- Purpose: close a micro servo's gear train, hold the servo in its tray and guide its output. Heights are from the servo's underside, x from its middle.
- Case below: 23 x 12 mm, seam at 15.4. Beyond x = ±7, a rim at each end stands 0.4 mm over the seam and locates the cover from inside, with 0.04 mm of play a side. Four 1.0 mm thread-forming screws come up at x = ±10.2, y = ±4.7, to 18.0.
- Tray face at 16.4; two 2 mm screws at x = ±14.
- Output axis x = 5.5: wheels to 10.1 mm diameter up to 23.1, a 5.0 mm shoulder to 23.75, then a 4.0 mm neck (up to 0.04 over). Arms sweep above 25.2.
- Pin axis x = -0.5: wheels to 9.84 mm up to 18.9, a 3.8 mm pinion to 23.15; the 1.0 mm pin ends at 24.4.
- A lug on the output, 30 degrees wide, 4.8 mm in radius and up to 23.75, must stop 95 degrees each way from +x under 0.21 N m.
- Sideways in short stalls: neck 60 N, pin 35 N.
- The neck's bore may mould 0.045 mm small.
- Label: 5.6 x 10 x 0.1 mm, glued on the slope of the deck at x = -7.8.
- Yearly need: 50,000.

The wheels nearly fill the 12 mm width, so the tower follows them in plan: a keyhole with lobes of 11.9 and 6.2 mm. Inside, the walls are relieved to a 5.2 mm radius round the wheels, which leaves about 0.8 mm. PA6-GF30, injection moulded, fills that and is stiff enough to guide the output.

The neck runs straight in the cover. Its bore is 4.09 mm: with the neck 0.04 mm over and the bore 0.045 mm under, it still turns. 60 N on 4.0 x 0.95 mm is 16 MPa.

A boss under the small lobe holds the pin's end in a socket with 0.15 mm of room above it, so fitting the cover never pushes the pin down. The two stops are 25-degree blocks that run out into the tower's wall, which backs them.

The tabs are 1.5 mm thick and 32 mm over their ends. Their holes are 2.2 mm, which gives the tray's 2 mm screws 0.2 mm of play; holes of 2.0 mm would leave them none. The case screws reach 2.6 mm into 0.85 mm pilot holes. The gate's stub sits in a pit on the tower.

The part in CadQuery (millimetres):

```python
"""Top cover."""

import cadquery as cq
from math import cos, radians, sin, sqrt, tan

LENGTH, WIDTH, HEIGHT = 23.0, 12.0, 25.0
CORNER_R, EDGE_R = 0.6, 0.15
WALL, INSIDE_R = 0.9, 0.25  # glass-filled nylon fills the thin walls round the screws
DRAFT = 0.5
UPPER_SEAM = 15.4
DECK, SLOPE, KNEE_X, KNEE_R = 21.0, 7.0, -4.0, 14.0
TAB_Z, TAB_T, TAB_SPAN, TAB_W, TAB_R = 16.4, 1.5, 32.0, 10.6, 0.9
TAB_HOLE_D, TAB_HOLE_PITCH = 2.2, 28.0  # micro servo tray: clears two 2 mm screws, 28 apart
TOWER_TOP, BIG_LOBE_R, SMALL_LOBE_R, WAIST_R = 24.7, 5.94, 3.1, 0.4
COLLAR_D, BOSS_D, COLLAR_FLANK = 5.9, 2.0, 0.25
GATE_X, GATE_PIT_D, GATE_PIT_DEPTH, GATE_D, GATE_STUB = 1.8, 1.3, 0.25, 0.7, 0.15
LABEL_X = -7.8
LABEL_L = 5.6
LABEL_W = 10.0
LABEL_T = 0.1
LABEL_MARGIN = 0.1
LEAD_IN = 0.15
BREAK = 0.1
FLOOR_TOP = 14.95
PAD_H = 0.15
THIN_WALL, WHEEL_ROOM_R = 0.8, 5.2  # over the tower; round the wheels
CEILING = TOWER_TOP - THIN_WALL
SCREW_INSET = 1.3
SCREW_HOLE_D, PILOT_D, PILOT_DEPTH = 1.15, 0.85, 3.3
POST_R = 1.4
SCREW_X, SCREW_Y = LENGTH / 2 - SCREW_INSET, WIDTH / 2 - SCREW_INSET
SCREWS = [(sx * SCREW_X, sy * SCREW_Y) for sx in (-1, 1) for sy in (-1, 1)]
STAGES = [(0.2, 9, 47), (0.25, 9, 39), (0.4, 7, 23), (0.4, 7, 23)]
CENTRES = [m * (pinion + wheel) / 2 for m, pinion, wheel in STAGES]
OUTPUT_X = 5.5
PIN_X = OUTPUT_X - CENTRES[3]
FACES, WHEEL_GAPS = [0.7, 1.2, 1.4, 4.0], [0.2, 0.3, 0.2, 0.2]  # each wheel's width and the room over it
END_PLAY = 0.15
SLIP = 0.02
WHEEL_Z = [FLOOR_TOP + PAD_H + sum(FACES[:k]) + sum(WHEEL_GAPS[:k]) for k in range(4)]
WHEEL_TOP = [z + face for z, face in zip(WHEEL_Z, FACES)]
PIN_D = 1.0
PIN_TOP = 24.4
PIN_BOSS_D = 2.6
PIN_SOCKET_Z = WHEEL_TOP[3] + WHEEL_GAPS[3]
NECK_D = 4.0
SHOULDER_D = 5.0
NECK_PLAY = 0.09
TRAVEL, OVERTRAVEL = 90.0, 5.0  # each way from neutral
LUG_ANGLE = 30.0
STOP_ANGLE = 25.0
LABEL_PLANE = cq.Plane(origin=(LABEL_X, 0, DECK - (KNEE_X - LABEL_X) * tan(radians(SLOPE))),
                       xDir=(cos(radians(SLOPE)), 0, sin(radians(SLOPE))),
                       normal=(-sin(radians(SLOPE)), 0, cos(radians(SLOPE))))


def level(z, x=0.0):
    return cq.Workplane("XY", origin=(x, 0, z))


def rounded(length, width, r):
    return cq.Sketch().rect(length, width).vertices().fillet(r)


def room_plan():
    """The inside of the case in plan, with a post round about each screw, run out into both walls."""
    x, y = LENGTH / 2 - WALL, WIDTH / 2 - WALL
    px, py = SCREW_X - POST_R, SCREW_Y - POST_R
    return (
        cq.Sketch()
        .polygon([(px, -y), (px, -py), (x, -py), (x, py), (px, py), (px, y),
                  (-px, y), (-px, py), (-x, py), (-x, -py), (-px, -py), (-px, -y), (px, -y)])
        .vertices(cq.selectors.BoxSelector((-px - 0.1, -py - 0.1, -1), (px + 0.1, py + 0.1, 1)))
        .fillet(POST_R)
    )


def keyhole(z, inset=0.0):
    """The gear tower in plan."""
    big, small = BIG_LOBE_R - inset, SMALL_LOBE_R - inset
    # Centre of the waist's arc, seen from the gear pin
    pitch = OUTPUT_X - PIN_X
    to_big, to_small = big + WAIST_R, small + WAIST_R
    x = (to_small**2 - to_big**2 + pitch**2) / (2 * pitch)
    y = sqrt(to_small**2 - x**2)
    big_x, big_y = OUTPUT_X + (x - pitch) * big / to_big, y * big / to_big
    small_x, small_y = PIN_X + x * small / to_small, y * small / to_small
    return (
        level(z)
        .moveTo(big_x, -big_y)
        .threePointArc((OUTPUT_X + big, 0), (big_x, big_y))
        .tangentArcPoint((small_x, small_y), relative=False)
        .threePointArc((PIN_X - small, 0), (small_x, -small_y))
        .tangentArcPoint((big_x, -big_y), relative=False)
        .close()
    )


def under_deck(inset=0.0):
    """All that lies under the deck."""
    top = DECK - inset
    slope = radians(SLOPE)
    run = (KNEE_R - inset) * tan(slope / 2)
    return (
        cq.Workplane("XZ")
        .moveTo(-LENGTH, 0)
        .lineTo(LENGTH, 0)
        .lineTo(LENGTH, top)
        .lineTo(KNEE_X + run, top)
        .tangentArcPoint((KNEE_X - run * cos(slope), top - run * sin(slope)), relative=False)
        .lineTo(-LENGTH, top - (LENGTH + KNEE_X) * tan(slope))
        .close()
        .extrude(WIDTH, both=True)
    )


def sector(workplane, r0, r1, start, end):
    def at(r, angle):
        return r * cos(radians(angle)), r * sin(radians(angle))

    middle = (start + end) / 2
    return (
        workplane
        .moveTo(*at(r0, start))
        .lineTo(*at(r1, start))
        .threePointArc(at(r1, middle), at(r1, end))
        .lineTo(*at(r0, end))
        .threePointArc(at(r0, middle), at(r0, start))
        .close()
    )


def rim(radius, z, x):
    """Picks the round edge of that radius at that height, about the axis at x."""
    return lambda e: (e.geomType() == "CIRCLE" and abs(e.radius() - radius) < 0.01
                      and (e.arcCenter() - cq.Vector(x, 0, z)).Length < 0.01)


room = (
    level(UPPER_SEAM)
    .placeSketch(room_plan())
    .extrude(DECK - UPPER_SEAM, taper=DRAFT)
    .intersect(under_deck(WALL))
    .union(keyhole(UPPER_SEAM, BIG_LOBE_R - WHEEL_ROOM_R).extrude(CEILING - UPPER_SEAM, taper=DRAFT))
    .faces(">Z").edges().fillet(INSIDE_R)
)
# The side walls are relieved round the wheels on the gear pin
room = room.union(
    level(UPPER_SEAM, PIN_X).circle(WHEEL_ROOM_R).extrude(WHEEL_TOP[2] + WALL / 2 - UPPER_SEAM, taper=DRAFT)
)

tower = (
    keyhole(DECK - WALL / 2)
    .extrude(TOWER_TOP - DECK + WALL / 2, taper=DRAFT)
    .faces(">Z").edges().fillet(0.2)
)
for x, d in ((OUTPUT_X, COLLAR_D), (PIN_X, BOSS_D)):
    tower = tower.union(cq.Workplane(obj=cq.Solid.makeCone(
        d / 2, d / 2 - COLLAR_FLANK, HEIGHT - TOWER_TOP, pnt=cq.Vector(x, 0, TOWER_TOP))))
tower = tower.faces(">Z").edges().fillet(0.2)

tabs = (
    level(TAB_Z)
    .placeSketch(rounded(TAB_SPAN, TAB_W, TAB_R))
    .extrude(TAB_T)
    .faces(">Z").edges().fillet(EDGE_R)
    .cut(level(TAB_Z).rarray(TAB_HOLE_PITCH, 1, 2, 1).circle(TAB_HOLE_D / 2).extrude(TAB_T))
)

cover = (
    level(TAB_Z)
    .placeSketch(rounded(LENGTH, WIDTH, CORNER_R))
    .extrude(TOWER_TOP - TAB_Z, taper=DRAFT)
    .intersect(under_deck())
    .edges()
    .filter(lambda e: e.BoundingBox().zmin > TAB_Z + 1 and e.BoundingBox().ylen < WIDTH - 0.5)
    .fillet(EDGE_R)
    .union(level(UPPER_SEAM).placeSketch(rounded(LENGTH, WIDTH, CORNER_R)).extrude(TAB_Z - UPPER_SEAM))
    .union(tower)
    .union(tabs)
    .cut(room)
)

# Pad that keeps the wall even under the label
cover = cover.union(
    cq.Workplane(LABEL_PLANE)
    .workplane(offset=-WALL - 1.5 * LABEL_T)
    .rect(LABEL_L + WALL, WIDTH - WALL)
    .extrude(WALL / 2)
)
# Label recess
cover = cover.cut(
    cq.Workplane(LABEL_PLANE)
    .workplane(offset=-LABEL_T)
    .placeSketch(rounded(LABEL_L + 2 * LABEL_MARGIN, LABEL_W + 2 * LABEL_MARGIN, 0.2))
    .extrude(WALL)
)

# Gate pit with the stub of the gate
gate_z = TOWER_TOP - GATE_PIT_DEPTH
cover = cover.cut(cq.Workplane(obj=cq.Solid.makeCone(
    GATE_PIT_D / 2 - 0.15, GATE_PIT_D / 2, GATE_PIT_DEPTH, pnt=cq.Vector(GATE_X, 0, gate_z))))
cover = cover.union(level(gate_z, GATE_X).circle(GATE_D / 2).extrude(GATE_PIT_DEPTH + GATE_STUB))

# Plain bearing of the output
cover = (
    cover
    .cut(level(PIN_SOCKET_Z, OUTPUT_X).circle((NECK_D + NECK_PLAY) / 2).extrude(HEIGHT - PIN_SOCKET_Z))
    .edges().filter(rim((NECK_D + NECK_PLAY) / 2, CEILING, OUTPUT_X)).chamfer(LEAD_IN)
)

# Socket of the gear pin, with room over the pin's end
cover = (
    cover
    .union(level(PIN_SOCKET_Z, PIN_X).circle(PIN_BOSS_D / 2).extrude(CEILING - PIN_SOCKET_Z))
    .cut(level(PIN_SOCKET_Z, PIN_X).circle((PIN_D + SLIP) / 2).extrude(PIN_TOP + END_PLAY - PIN_SOCKET_Z))
    .edges().filter(rim((PIN_D + SLIP) / 2, PIN_SOCKET_Z, PIN_X)).chamfer(BREAK)
)

# End stops for the output gear's lug
stop = TRAVEL + OVERTRAVEL + LUG_ANGLE / 2
for start in (stop, -stop - STOP_ANGLE):
    cover = cover.union(
        sector(level(PIN_SOCKET_Z, OUTPUT_X), SHOULDER_D / 2 + END_PLAY, BIG_LOBE_R - WALL / 2,
               start, start + STOP_ANGLE)
        .extrude(CEILING - PIN_SOCKET_Z)
    )

# Pilot holes of the case screws
cover = cover.cut(level(UPPER_SEAM).pushPoints(SCREWS).circle(PILOT_D / 2).extrude(PILOT_DEPTH))
for x, y in SCREWS:
    cover = cover.cut(cq.Workplane(obj=cq.Solid.makeCone(
        SCREW_HOLE_D / 2, PILOT_D / 2, 0.2, pnt=cq.Vector(x, y, UPPER_SEAM))))

result = cover
```
